Please design the plate that closes the front of the chassis box, 60 a year. It keeps the box's sides square to the deck and lets the hoses out to the front tool.

The datum is the middle of the top face of the front cross tube, on which the plate stands. The deck's underside is 222 mm above. Two side plates end against its back, their outer faces 260 either side; a third, 6 mm thick, ends there 160 to the right.

Eight hydraulic hoses cross it, two of 24 mm and six of 16, with their end fittings already on. Their centres lie from 95 right to 212 left and from 85 to 170 above the datum. They shift a little as the tool lifts, and must not chafe on bare steel. Mud and water reach both sides.

Eight separate holes would each have to pass a made-up fitting, and the hoses could not shift. I cut one window instead, 364 × 136, centred 52 to the left and 125 up. It leaves room round all the hoses and for a rubber edge trim, and its corners have a 25 radius so that the trim can follow them.

The window stays 27 clear of the third side plate, so that one keeps its full weld. What remains is a frame 57 high below the window, 29 above and 26 at the left, with a solid field 130 wide at the right. The frame is welded to deck, sides and cross tube.

No single large force lands here, so 6 mm of S235 is enough. It is a flat laser-cut rectangle, 520 × 222, with no folds. It is longer than the tumbler takes, so its open edges are brushed by hand before welding and paint.

The part in build123d (millimetres):

```python
"""Tub front, seen from ahead: x to the machine's left, y up from the ground, z ahead from the middle of the plate's thickness.

The brief's datum lies at x = 0, y = 220, z = -37.
"""

import math
from build123d import *

EDGE_BREAK = 0.3
CROSS_H = 60
CROSS_Z = 190
TUB_T = 6
TUB_HALF = 260
DECK_Z = 450
DECK_T = 8
TUB_WAY = (364, 136)
WAY_R = 25
CROSS_TOP, DECK_UNDER = CROSS_Z + CROSS_H / 2, DECK_Z - DECK_T


def outline(corners, closed=True):
    """Lines and tangent arcs, anticlockwise, through corners (x, y), (x, y, fillet) or (x, y, 0, radius), the last wrapping a circle."""
    nodes = [(Vector(c[0], c[1]), *(*c[2:], 0, 0)[:2]) for c in corners]
    runs = []
    for (a, _, ra), (b, _, rb) in zip(nodes, nodes[1:] + nodes[:closed]):
        way = (b - a).normalized().rotate(Axis.Z, math.degrees(math.asin((ra - rb) / (b - a).length)))
        out = Vector(way.Y, -way.X)
        runs.append([a + out * ra, b + out * rb, way])
    arcs = {}
    for k in range(not closed, len(runs)):
        (point, fillet_r, wrap), before, after = nodes[k], runs[k - 1], runs[k]
        if fillet_r:
            back = fillet_r * math.tan(math.radians(before[2].get_angle(after[2])) / 2)
            before[1], after[0] = point - before[2] * back, point + after[2] * back
        if fillet_r or wrap:
            arcs[k] = [Edge.make_tangent_arc(before[1], before[2], after[0])]
    return [edge for k, run in enumerate(runs) for edge in arcs.get(k, []) + [Edge.make_line(run[0], run[1])]]


def profile(*corners):
    return Face(Wire(outline(corners)))


def upward(face):
    return face if face.normal_at().Z > 0 else -face


def window(centre, width, height, radius):
    return profile(*[(centre[0] + i * width / 2, centre[1] + j * height / 2, radius) for i, j in ((-1, -1), (1, -1), (1, 1), (-1, 1))])


def plate(shape, thickness, *cutouts):
    """A sketch with its cut-outs, extruded evenly about z = 0."""
    with BuildPart() as part:
        with BuildSketch():
            add(shape)
            for cutout in cutouts:
                add(upward(cutout), mode=Mode.SUBTRACT)
        extrude(amount=thickness / 2, both=True)
    return part.part


def broken(blank, edge, square_at=lambda rim: rim.is_closed):
    """A flat or folded blank, chamfered along both sides of its cut edges; as a rule its round holes stay square."""
    if not edge:
        return blank
    with BuildPart() as part:
        add(blank)
        owners = {}
        for face in part.faces():
            for rim in face.edges():
                owners.setdefault(rim, []).append(face)
        smooth = {rim for rim, faces in owners.items() if faces[0].normal_at(rim @ 0.5).dot(faces[-1].normal_at(rim @ 0.5)) > 0.9999}
        skins = list(part.faces().sort_by(SortBy.AREA)[-2:])
        for face in skins:
            skins += dict.fromkeys(other for rim in face.edges() if rim in smooth for other in owners[rim] if other not in skins)
        chamfer([rim for face in skins for rim in face.edges() if rim not in smooth and not square_at(rim)], edge)
    return part.part


TUB_WAY_AT = (52, 345)
edge = EDGE_BREAK

result = broken(plate(window((0, (CROSS_TOP + DECK_UNDER) / 2), 2 * TUB_HALF, DECK_UNDER - CROSS_TOP, 0), TUB_T, window(TUB_WAY_AT, *TUB_WAY, WAY_R)), edge)
```
